The front end of a small toy submarine closes the hull and holds lamps and charging socket. Datum: nose on the hull's axis; x aft, z up, mm.

- Hull tube: oval spigot 27.2 x 29.2, x 20 to 22.5; skin there 30 x 32. A notch 2.1 wide and 1.3 deep in its top clocks the bow.
- Ballast plate: front end x 22.5, 16 wide, z -9.9 to -4.9. It pushes forward with 140 N in a fall.
- Socket plate: disc 9.9 x 1.2, front face x 7.
- Silicone plug: rim 11.9 across on x 2.3; needs a 7.8 mouth ending at x 3.7, and room behind for an 8.8 bead. A fingernail must get under its rim.
- Two 3 mm lamps facing ahead, flanges 3.8.
- Deck end on top, its hollow 8 wide, held by a vertical 1.2 pin at x 17: a water contact that runs on into the hull.
- Keel box below: starts at x 24.3, 9 wide, underside z -19.
- 10 kPa leak test.
- 200,000 a year.

The bow must seal, and also stop a steel plate. It is moulded in ABS with 1.2 mm walls, parted through the lamps' axes.

The charging well is 7.8 mm at its mouth and 9 behind it. A short core forms the mouth from ahead and the main core forms the rest from aft, so the plug's catch isn't an undercut. A solid bar across the nose seats both lamps and the socket plate.

Two floor ribs, 1.1 mm wide, meet the ballast over its full 5 mm height: 140 N / 11 mm2 = 13 MPa. They reach past the spigot's end to x 22.45, so the plate has only 0.05 mm to gather speed.

A 2 mm key under the roof enters the tube's notch. The lower keel nose is cored from aft, but only as far forward as x 20.5. Ahead of that a solid nose would be up to 4 mm thick between dry room and underside, and would sink and slow each shot. So a pocket from below, x 14 to 19.3, runs up to the hull's own outline and 1.2 mm inside the keel nose's flanks. The flanks close in downward, but the pocket widens by 0.6 degrees a side, so the lower mould half forms it without a slide. The tip ahead of it stays solid, under 2 mm through. A flat under the roof gives the contact pin a square exit for its sealing glue. A 5.5 mm slot under the plug's rim takes the fingernail.

The model, in build123d:

```python
"""Bow. Bow with the forefoot of the keel, two lamp bores, the charging well and the fore ballast's stops."""

import math
from functools import cache
from build123d import *

LENGTH = 122
WIDTH = 30
AXIS_Z = 19  # the hull's axis above the keel
HULL_Y, HULL_Z = WIDTH / 2, 16  # half axes of the oval middle body
NOSE_X = 2.3
NOSE_R = 6.25
BOW_X = 22.5
TAIL_X = 72.5
BOW_ROWS = ((NOSE_X, NOSE_R, NOSE_R), (4, 7.9, 8.05), (7, 10.1, 10.4), (11, 12.2, 12.7), (15, 13.7, 14.4), (19, 14.6, 15.5), (BOW_X, HULL_Y, HULL_Z))  # x, half width, half height
WALL = 1.2
CAP_WALL = 1
RIB = 1
DRAFT = 1.5
CORE_DRAFT = 0.6
GAP, LEAD_IN = 0.05, 0.3  # glue gap and play between mouldings, on each side; chamfer on spigots and bores
PLAY = 0.15  # across a seat or slot that takes a bought or stamped part
LINE_W = 0.45
LINE_D = 0.2
BOW_RING = 12
BROW = ((BOW_RING, 9.9), (8.4, 6.3), (5, 3.5))  # the curved line over each lamp, in plan; a cross line joins the two
BOW_HATCH = (14.4, 8)
HATCH_L = 2.8
LAP = 2.5
SPIGOT_IN = 1.4
FORE_END = BOW_X - LAP
AFT_END = TAIL_X + LAP
KEY_W, KEY_L, KEY_Z = 2, 1.2, 13.6  # keys that clock bow and tail within 0.2 degrees; KEY_L: how far they enter the spigots
DECK_Y = 5
DECK_FOOT = 15
KEEL_Y = 4.5
DECK_SEAM = 24.2
BOW_RIB_X = 21
DECK_RIB_Z = 16.5
FOREFOOT_SIDE = ((11.3, -12.6), (15.4, -16.6), (20, -18.6), (DECK_SEAM, -AXIS_Z))
FOREFOOT_PLAN = ((11.3, 2), (15, 3.6), (22, KEEL_Y))
FOREFOOT_HOLLOW_X = 20.5
FOREFOOT_POCKET = ((14, 1.8), (16.5, 2.65), (19.3, 3.1))  # x, half width at the keel's underside: a wall's thickness inside the flanks and ahead of the hollow
BALLAST_T = 5
BALLAST_Z = -9.9
FORE_BALLAST_L = 22
FORE_BALLAST_X1 = 44.5
FORE_BALLAST_X0 = FORE_BALLAST_X1 - FORE_BALLAST_L
BALLAST_TOP = BALLAST_Z + BALLAST_T
STOP_Y = 2.5
STOP_T = 1.1
LAMP_X, LAMP_Y, LAMP_D, LAMP_FLANGE = 8.2, 7.8, 3, 3.8  # 3 mm LED; LAMP_X: the seat of its flange
PIN_XS = (17, 76.6)
PIN_PADS = (13.2, KEY_Z)
PIN_D = 1.2
PIN_PAD_W = 3
MOUTH_D = 7.8
MOUTH_X = 3.7
WELL_D = 9
WELL_X = 7
SOCKET_PLATE_D = 10
NAIL_W, NAIL_L, NAIL_Z = 5.5, 0.7, -4.9  # the slot under the plug's rim that takes a fingernail
SOCKET = (7, 4, 9)
SIDES = (-1, 1)
FAR = 30  # reaches past the hull on every side
TOUCH = 0.02  # play of a part that lies on its seat


def slope(angle):
    return math.tan(math.radians(angle))


def across(x):
    return Plane.YZ.offset(x)


def level(z):
    return Plane.XY.offset(z)


def block(x0, x1, y0, y1, z0, z1):
    return Solid.make_box(abs(x1 - x0), abs(y1 - y0), abs(z1 - z0), Plane((min(x0, x1), min(y0, y1), min(z0, z1))))


def rod(start, end, d, end_d=None):
    """A cylinder from point to point, or a cone if its far end has another diameter."""
    way = Vector(end) - Vector(start)
    plane = Plane(start, z_dir=way)
    return Solid.make_cone(d / 2, end_d / 2, way.length, plane) if end_d else Solid.make_cylinder(d / 2, way.length, plane)


def bore(mouth, floor, d, floor_d=None):
    """A hole with a lead-in at its mouth."""
    way = (Vector(floor) - Vector(mouth)).normalized()
    lead = min(LEAD_IN, d / 6)
    return [rod(mouth, floor, d, floor_d), rod(mouth, Vector(mouth) + way * 1.5 * lead, d + 2 * lead, d - lead)]


def rib(x0, x1, y, z, w, h):
    """A rib along x, w by h at x0, that grows toward x1 by the core's draft."""
    grow = 2 * abs(x1 - x0) * slope(CORE_DRAFT)
    return Solid.make_loft([Wire.make_rect(w + g, h + g, Plane((x, y, z), x_dir=(0, 1, 0), z_dir=(1, 0, 0))) for x, g in ((x0, 0), (x1, grow))], ruled=True)


def outline(x, wide, high, lobe=0, waist=0, steps=10):
    """A section of the hull: an oval, or two lobes with a blended waist between them."""
    r = wide - lobe
    low = min(waist / high, 0.9999) * r if lobe else r
    blend = (lobe**2 + low**2 - r**2) / (2 * (r - low)) if lobe else 0
    lean = math.asin(lobe / (r + blend))
    quarter = []
    for k in range(steps + 1):
        run = k / steps * (blend * lean + r * (lean + math.pi / 2))
        if run < blend * lean:
            y, z = blend * math.sin(run / blend), low + blend * (1 - math.cos(run / blend))
        else:
            turn = (run - blend * lean) / r - lean
            y, z = lobe + r * math.sin(turn), r * math.cos(turn)
        quarter.append((y, z * high / r))
    half = [(y, -z) for y, z in quarter] + quarter[-2:0:-1]
    points = [Vector(x, side * y, side * z) for side in (1, -1) for y, z in half]
    return Wire(Edge.make_spline(points, periodic=True, parameters=list(range(len(points) + 1))))


@cache
def skin(rows, inset=0):
    """The bow or the tail lofted through its rows, or what lies an inset under that skin."""
    sections = []
    for k, (x, wide, high, *lobes) in enumerate(rows):
        a, b = rows[max(k - 1, 0)], rows[min(k + 1, len(rows) - 1)]
        less_y, less_z = (inset * math.hypot(1, (b[i] - a[i]) / (b[0] - a[0])) for i in (1, 2))
        sections.append(outline(x, wide - less_y, high - less_z, *((lobes[0], lobes[1] - less_z) if lobes else ())))
    return Solid.make_loft(sections)


def barrel(x0, x1, inset=0, end_inset=None):
    """The oval middle body from x0 to x1, an inset under the skin; it tapers if the inset at x1 differs."""
    with BuildPart() as body:
        with BuildSketch(across(x0)):
            Ellipse(HULL_Y - inset, HULL_Z - inset)
        if end_inset is None:
            extrude(amount=x1 - x0)
        else:
            with BuildSketch(across(x1)):
                Ellipse(HULL_Y - end_inset, HULL_Z - end_inset)
            loft(ruled=True)
    return body.part


def ring_line(x, y0=-FAR, y1=FAR):
    return block(x - LINE_W / 2, x + LINE_W / 2, y0, y1, -FAR, FAR)


def fairing(side, plan, x_end, inset=0):
    """A deck end or the forefoot: its side view and its plan both run from the tip to a square end, and its flanks are drafted."""
    way, up = math.copysign(1, x_end - side[0][0]), math.copysign(1, side[0][1])
    root, top, tip = up * 8, side[-1][1], side[0][0]
    with BuildPart() as body:
        with BuildSketch(mode=Mode.PRIVATE) as side_view:
            with BuildLine():
                crest = [(x, z - up * inset * 1.2) for x, z in side]
                Spline(crest, tangents=[Vector(crest[1]) - Vector(crest[0]) + (0, up * 0.2), (way, 0)])
                Polyline(crest[-1], (x_end + 2 * way, crest[-1][1]), (x_end + 2 * way, root), (tip, root), crest[0])
            make_face()
        flanks = []
        for z in (root - up, top + up):
            less = inset + (abs(z) - DECK_FOOT) * slope(DRAFT)
            with BuildLine(level(z)) as edge:
                for s in SIDES:
                    points = [(x + (way * 0.2 if x == tip else 0), s * (y - less)) for x, y in plan]
                    Spline(points, tangents=[Vector(points[1]) - Vector(points[0]) + (0, s * 0.5), (way, 0)])
                    Line(points[-1], (x_end, points[-1][1]))
                for x, y in (points[0], (x_end, points[-1][1])):
                    Line((x, y), (x, -y))
            flanks.append(Wire(edge.edges()))
        extrude(Plane.XZ * side_view.sketch, amount=FAR, both=True)
        add(Solid.make_loft(flanks, ruled=True), mode=Mode.INTERSECT)
    return body.part


def ridge(x0, x1, half, top, inset=0, blend=0, crown=0):
    """A straight length of deck or keel with drafted flanks; a blend sweeps their feet into the hull."""
    up = math.copysign(1, top)
    flank = lambda z: half - inset - (z - DECK_FOOT) * slope(DRAFT)
    crest, root = abs(top) - inset, 11
    eaves = crest - flank(crest) * slope(crown)
    with BuildPart() as body:
        with BuildSketch(across(x0)) as section:
            with BuildLine():
                if blend:
                    foot = HULL_Z * math.sqrt(1 - ((half + blend) / HULL_Y) ** 2) - 2 * GAP
                    knee = foot + 1.7 * blend
                    Polyline((0, up * crest), (flank(eaves), up * eaves), (flank(knee), up * knee))
                    TangentArc((flank(knee), up * knee), (half + blend, up * foot), tangent=(slope(DRAFT), -up))
                    Polyline((half + blend, up * foot), (half + blend, up * root), (0, up * root))
                else:
                    Polyline((0, up * crest), (flank(eaves), up * eaves), (flank(root), up * root), (0, up * root))
                mirror(about=Plane.YZ)
            make_face()
            if crown:
                chamfer([v for v in section.vertices() if abs(abs(v.Y) - eaves) < TOUCH], LINE_D)
        extrude(amount=x1 - x0)
    return body.part


def frame_line(points, w=LINE_W):
    """A closed engraved line that runs just inside these corners."""
    with BuildSketch() as line:
        Polygon(*points, align=None)
        offset(amount=-w, kind=Kind.INTERSECTION, mode=Mode.SUBTRACT)
    return line.sketch


def corners(x, y, w, h):
    return (x - w / 2, y - h / 2), (x + w / 2, y - h / 2), (x + w / 2, y + h / 2), (x - w / 2, y + h / 2)


def hull_key(k):
    """The key under the roof of the bow or the tail, with a lead-in at its nose."""
    way, end = -SIDES[k], (FORE_END, AFT_END)[k]
    with BuildPart() as key:
        add(block(PIN_XS[k], end + way * KEY_L, -KEY_W / 2, KEY_W / 2, KEY_Z, HULL_Z - SPIGOT_IN + 2 * GAP))
        chamfer(key.edges().filter_by(Axis.Z).group_by(Axis.X)[-1 if way > 0 else 0], LEAD_IN)
    return key.part


def pin_pad(k):
    """The flat under the roof through which a water contact comes in."""
    way = SIDES[k]
    return block(PIN_XS[k] - way * PIN_PAD_W / 2, PIN_XS[k] + way * PIN_PAD_W, -PIN_PAD_W / 2, PIN_PAD_W / 2, PIN_PADS[k], FAR)


def stop_ribs(x0, x1, top):
    """Two ribs that stand on the floor of the bow or the tail, and butt a ballast plate at x0."""
    return [rib(x0, x1, s * STOP_Y, top - HULL_Z / 2, STOP_T, HULL_Z) for s in SIDES]


def deck_rib(x):
    """Two lugs that square a deck end on the hull."""
    lugs = ridge(x - RIB / 2, x + RIB / 2, DECK_Y - CAP_WALL - 2 * GAP, DECK_RIB_Z).cut(block(x - RIB, x + RIB, -RIB, RIB, 0, FAR))
    return list(lugs.solids())


stops = stop_ribs(FORE_BALLAST_X0 - GAP, 0, BALLAST_TOP)
with BuildPart() as bow:
    add(skin(BOW_ROWS))
    with BuildPart(mode=Mode.SUBTRACT):
        add(ring_line(BOW_RING))
        with BuildSketch():
            for s in SIDES:
                with BuildLine():
                    ThreePointArc(*[(x, s * y) for x, y in BROW])
                trace(line_width=LINE_W)
            with Locations((BROW[-1][0], 0)):
                Rectangle(LINE_W, 2 * BROW[-1][1] + LINE_W)
            for s in SIDES:
                add(frame_line(corners(BOW_HATCH[0], s * BOW_HATCH[1], HATCH_L - LINE_W, 1.7), LINE_W - 0.1))
        extrude(amount=FAR)
        add(skin(BOW_ROWS, LINE_D), mode=Mode.SUBTRACT)
    with BuildPart():
        add(fairing(FOREFOOT_SIDE, FOREFOOT_PLAN, DECK_SEAM))
        add(barrel(BOW_X, DECK_SEAM, -GAP), mode=Mode.SUBTRACT)
    add(deck_rib(BOW_RIB_X))
    # the forefoot is cored from aft
    with BuildPart(mode=Mode.SUBTRACT):
        add(rib(FOREFOOT_HOLLOW_X, DECK_SEAM, 0, -HULL_Z, 2 * (KEEL_Y - WALL - LEAD_IN), 3.2))
        add(barrel(FOREFOOT_HOLLOW_X, DECK_SEAM, -GAP), mode=Mode.SUBTRACT)
    # ahead of that it is cored from below, up to the hull; this pocket widens downward, to leave the mould
    with BuildPart(mode=Mode.SUBTRACT):
        with BuildSketch(level(-AXIS_Z)):
            Polygon(*[(x, -y) for x, y in FOREFOOT_POCKET], *FOREFOOT_POCKET[::-1], align=None)
        extrude(amount=AXIS_Z, taper=CORE_DRAFT)
        add(skin(BOW_ROWS), mode=Mode.SUBTRACT)
    # the dry room, with a bar across the nose that seats the lamps and the socket
    with BuildPart(mode=Mode.SUBTRACT):
        add(skin(BOW_ROWS, WALL))
        add(block(NOSE_X + NAIL_L + WALL, FORE_END, -FAR, FAR, -FAR, FAR), mode=Mode.INTERSECT)
        add(rib(LAMP_X, 0, 0, 0, 2 * HULL_Y, SOCKET[1] + 2 * WALL), mode=Mode.SUBTRACT)
        add(rod((0, 0, 0), (LAMP_X, 0, 0), SOCKET_PLATE_D + 2 * RIB + 0.2, SOCKET_PLATE_D + 2 * RIB), mode=Mode.SUBTRACT)
        add([pin_pad(0), *stops], mode=Mode.SUBTRACT)
    add(barrel(FORE_END, BOW_X, SPIGOT_IN - GAP), mode=Mode.SUBTRACT)
    add([hull_key(0), *[stop & block(FORE_END, LENGTH, -FAR, FAR, BALLAST_Z - RIB, 0) for stop in stops]])
    # the well widens behind its mouth, and the socket's plate shuts it from inside
    add(bore((NOSE_X, 0, 0), (MOUTH_X, 0, 0), MOUTH_D), mode=Mode.SUBTRACT)
    add(rod((MOUTH_X, 0, 0), (WELL_X, 0, 0), WELL_D, WELL_D + 2 * GAP), mode=Mode.SUBTRACT)
    add(rod((WELL_X, 0, 0), (LAMP_X, 0, 0), SOCKET_PLATE_D), mode=Mode.SUBTRACT)
    add(block(0, NOSE_X + NAIL_L, -NAIL_W / 2, NAIL_W / 2, NAIL_Z, -FAR), mode=Mode.SUBTRACT)
    for s in SIDES:
        add(rod((LAMP_X, s * LAMP_Y, 0), (NOSE_X, s * LAMP_Y, 0), LAMP_D + 3 * GAP, LAMP_D + 0.03), mode=Mode.SUBTRACT)
        add(rod((LAMP_X, s * LAMP_Y, 0), (LAMP_X + 2, s * LAMP_Y, 0), LAMP_FLANGE + 0.2), mode=Mode.SUBTRACT)
    add(rod((PIN_XS[0], 0, PIN_PADS[0]), (PIN_XS[0], 0, FAR), PIN_D + PLAY), mode=Mode.SUBTRACT)

result = bow.part
```
